Cover wanted for an electronics housing that rides in the wet side bay of an off-road vehicle.

- The housing ends in a flat rim, 310 × 200 mm outside with 8 mm corners, and an opening of 274 × 164 mm.
- Six M5 threads in the rim, from its middle: x = -146, 0 and 146, y = ±92.
- A 3 mm foam gasket covers the rim. Round spacers, 9 mm across and 2 mm high, stand in it at the screws, so that it ends up squeezed by a third.
- It must keep out jets of water (IP55) and come off with a hand tool.
- Nothing inside touches it.
- 150 a year.

The gasket needs a flat face all round, so this is a plain plate, 310 × 200 mm, laser-cut from 3 mm 5052 aluminium with 8 mm corners. A folded edge would add stiffness, but the bend's radius would eat into the 18 mm wide sealing face or push the lid out past the rim.

Six 5.5 mm holes take the M5 screws. The spacers stop the plate there, so tightening hard doesn't dish it.

Between the screws only the plate's own stiffness presses the foam. The longest gap is 184 mm, across each end. Stiffness goes with the cube of thickness, so 2 mm sheet would bow 3.4 times as far as 3 mm. Whether 3 mm keeps the ends tight has to be shown with a water jet; if not, the plate must be thicker.

CAD program (CadQuery, mm):

```python
"""Box lid."""

import cadquery as cq

BOX_T = 3
BOX_RING = (310, 200, 5)
LID_SCREWS = [(x, y) for x in (-146, 0, 146) for y in (-92, 92)]
CLEAR = {3: 3.4, 4: 4.5, 5: 5.5, 6: 6.6, 8: 9, 10: 11, 12: 13}  # clearance holes

t = BOX_T
screw = CLEAR[5]

result = (
    cq.Workplane("XY")
    .box(BOX_RING[0], BOX_RING[1], t, centered=(True, True, False))
    .edges("|Z")
    .fillet(8)
    .faces(">Z")
    .workplane(origin=(0, 0, t))
    .pushPoints(LID_SCREWS)
    .hole(screw)
)
```
